- End piece of a robot's forearm rod. It sits on a ball stud and must lift off by hand.
- Datum: the ball's centre, with the rod's axis through it.
- Ball 14 mm, in a plastic liner of 16 mm outside diameter. The liner's 6 mm peg passes through the cup's back, and its barbs catch 10.45 mm from the centre.
- The stud stands square to the rod at rest and leans up to 45° toward it. Its 15 mm collar begins 25 mm from the centre.
- Rod: carbon tube of 15 mm, its end 38 mm from the centre.
- A 4 mm cross pin, 33 mm from the centre and square to stud and rod, takes a spring's pull of 76 N.
- Rod load: 193 N, push or pull.
- Hosed down. 2400 a year.

The loads are small but the cup moves fast, so it is aluminium 6061, turned from bar with a 21 mm head and an 18 mm shank, then relieved on the mill. Anodising protects it from washing.

- The open face lies 0.4 mm short of the ball's centre. The cup covers just under half the ball and lifts straight off.
- A sloping relief runs from 11 mm to about 26 mm along the shank. With the stud at 45°, its collar passes with about 4 mm to spare.
- Behind the 16 mm hollow the wall is 2.5 mm, thin enough for the liner's barbs to snap through the 6 mm hole.
- The pin hole is 3.98 mm for a tight pin and lies in solid metal between relief and rod socket.
- The socket is 15.15 mm wide and 22 mm deep. 193 N on about 1040 mm² of glue is 0.2 MPa.
- At the socket's mouth the outside tapers to 17 mm and no further. The lead-in chamfer opens to 16.15 mm, so a flat rim of about 0.4 mm is left; a taper to 15.6 mm would cross the chamfer and leave a knife edge.

The part in build123d (millimetres):

```python
"""Cup."""

import math
from build123d import *

LEAD = 0.5  # lead-in chamfer
GLUE_GAP = 0.15
ROD_D = 15
CUP_HEAD, CUP_SHANK, CUP_LENGTH, CUP_FLOOR, CUP_FACE, CUP_RAMP = 21, 18, 60, 38, 0.4, (11, 27)
LINER_D = 16
LINER_HOLE = 6
PIN_Z = 33
PIN_D = 4


def polar(radius, angle):
    return radius * math.cos(math.radians(angle)), radius * math.sin(math.radians(angle))


def profile(corners, plane=Plane.XZ):
    """A closed sketch through corners (x, y) or (x, y, fillet radius)."""
    with BuildSketch() as sketch:
        with BuildLine():
            Polyline(*[c[:2] for c in corners], close=True)
        make_face()
        for x, y, radius in (c for c in corners if len(c) == 3):
            fillet(sketch.vertices().sort_by_distance((x, y, 0))[0], radius)
    return plane * sketch.sketch


def rod(d, start, end, mode=Mode.ADD, at=Location()):
    with Locations(at * Pos(0, 0, (start + end) / 2)):
        Cylinder(d / 2, abs(end - start), mode=mode)


ALONG_ARM = Rot(0, 90, 0)


def cup_blank():
    """The ball's centre is the origin; the rod leaves along +z."""
    head, shank, bore = CUP_HEAD / 2, CUP_SHANK / 2, (ROD_D + GLUE_GAP) / 2
    with BuildPart() as part:
        with BuildSketch(Plane.XZ):
            with BuildLine():
                ThreePointArc((0, -head), polar(head, -45), (head, 0))
                Polyline((head, 0), (shank, CUP_RAMP[0] + 5), (shank, CUP_LENGTH - 4), (shank - 0.5, CUP_LENGTH), (bore + LEAD, CUP_LENGTH), (bore, CUP_LENGTH - LEAD),
                         (bore, CUP_FLOOR), (0, CUP_FLOOR), (0, -head))
            make_face()
        revolve(axis=Axis.Z)
    return part.part


CUP_RELIEF = [(-CUP_FACE, -CUP_HEAD), (-CUP_FACE, CUP_RAMP[0], 6), (CUP_SHANK - CUP_FACE + 2, 2 * CUP_RAMP[1] - CUP_RAMP[0]), (CUP_HEAD, -CUP_HEAD)]

with BuildPart() as part:
    add(cup_blank())
    extrude(profile(CUP_RELIEF), CUP_HEAD, both=True, mode=Mode.SUBTRACT)
    Sphere(LINER_D / 2, rotation=(0, 90, 90), mode=Mode.SUBTRACT)
    rod(LINER_HOLE, -CUP_HEAD, 0, Mode.SUBTRACT, ALONG_ARM)
    rod(PIN_D - 0.02, -CUP_HEAD, CUP_HEAD, Mode.SUBTRACT, Pos(0, 0, PIN_Z) * Rot(90, 0, 0))

result = part.part
```
